- Carries the drive across a gap in the gearbox of a robot vacuum's side brush.
- It turns on a fixed steel pin, 2 across. Heights are in mm from the case's outer face: the case floor is at 2 and the lid at 12.5.
- Driver: 12 teeth, centre 20.0 from the pin, z 6.2 to 12.3. Driven: 22 teeth, centre 24.0 away, z 6.8 to 11.8. The two directions lie 160 degrees apart.
- Both have module 0.8, 20 degrees and a profile shift of +0.3.
- On the driver's axis, a wheel of radius 14.8 fills z 2.6 to 6.2.
- The driven gear turns at 150 rpm and takes 0.038 N m, or 0.12 N m just before the motor is cut off.
- One greasing must last.
- 50,000 needed yearly.

The two centre distances settle the teeth: 38 of module 0.8 fit both, with a shift of -0.3 to suit the neighbours.

Every tooth is bent both ways in each turn, but lightly: 0.12 / 0.0088 = 13.6 N on a 5 mm face gives about 10 MPa. Moulded acetal takes that, and runs on a steel pin without a bush. The meshes lie almost opposite each other, so their forces add up to about 27 N on the pin. A hub 10.1 long spreads this to 1.3 MPa.

The driver's large wheel passes within 5.2 of the pin. The rim therefore stays above it, from z 6.8, and only a slim hub of 5.4 goes down beside it. The hub's ends leave 0.2 at the floor and at the lid, which holds the gear in place without clips. The bore is 2.15, and a recess in the upper face keeps the web thin and the rim true.

The part in CadQuery (millimetres):

```python
"""Idler gear."""

import math
import cadquery as cq

WALL = 2
DRAFT = 0.6
STAGES = [(0.8, 44), (0.6, 48), (0.5, 44)]  # module and wheel teeth of the robot's wheel and mop gearboxes, from the output back to the motor; the idler takes only the first module
SHIFT, BACKLASH = 0.3, 0.2  # in modules
CASE_H = 12.5


def polar(r, angle):
    return r * math.cos(math.radians(angle)), r * math.sin(math.radians(angle))


IDLER_TEETH = 38


def spur(plane, module, teeth, shift):
    """Involute teeth of 20 degrees, one of them along +x."""
    pitch, angle = module * teeth / 2, math.radians(20)
    base, tip, root = pitch * math.cos(angle), pitch + module * (1 + shift), pitch - module * (1.25 - shift)
    thick = module * (math.pi / 2 + 2 * shift * math.tan(angle) - BACKLASH / 2)

    def half(r):
        a = math.acos(min(base / r, 1))
        return math.degrees(thick / (2 * pitch) + math.tan(angle) - angle - math.tan(a) + a)

    start = max(base, root)
    middle = (start + tip) / 2
    outline = plane.moveTo(*polar(start, -half(start)))
    for k in range(teeth):
        at = 360 * k / teeth
        following = at + 360 / teeth
        outline = (
            outline.threePointArc(polar(middle, at - half(middle)), polar(tip, at - half(tip)))
            .lineTo(*polar(tip, at + half(tip)))
            .threePointArc(polar(middle, at + half(middle)), polar(start, at + half(start)))
        )
        if root < start:
            outline = outline.lineTo(*polar(root, at + half(start))).lineTo(*polar(root, following - half(start)))
        if k < teeth - 1:
            outline = outline.lineTo(*polar(start, following - half(start)))
    return outline.close()


def turned(*points):
    """A profile of (radius, z) points, revolved about the z axis."""
    return cq.Workplane("XZ").polyline(points).close().revolve(360, (0, 0), (0, 1))


GEAR_PIN_D = 2

gear = spur(cq.Workplane("XY", origin=(0, 0, 6.8)), STAGES[0][0], IDLER_TEETH, -SHIFT).extrude(5)

# Recess in the web, drafted on both walls
slope = (11.8 - 9) * math.tan(math.radians(3))
gear = gear.cut(turned((3, 11.8), (12, 11.8), (12 - slope, 9), (3 + slope, 9)))

# Hub below and above the teeth
foot = WALL + 0.2
foot_r = 5.4 / 2 - (6.8 - foot) * math.tan(math.radians(DRAFT))
gear = gear.union(turned((0, 6.8), (5.4 / 2, 6.8), (foot_r, foot), (0, foot)))
gear = gear.union(cq.Workplane("XY", origin=(0, 0, 11.8)).circle(5.4 / 2).extrude(CASE_H - 0.2 - 11.8))

# Pin bore with a lead-in chamfer
bore_d = GEAR_PIN_D + 0.15
result = gear.faces(">Z").workplane(origin=(0, 0, 0)).cskHole(bore_d, bore_d + 2 * 0.3, 90)
```
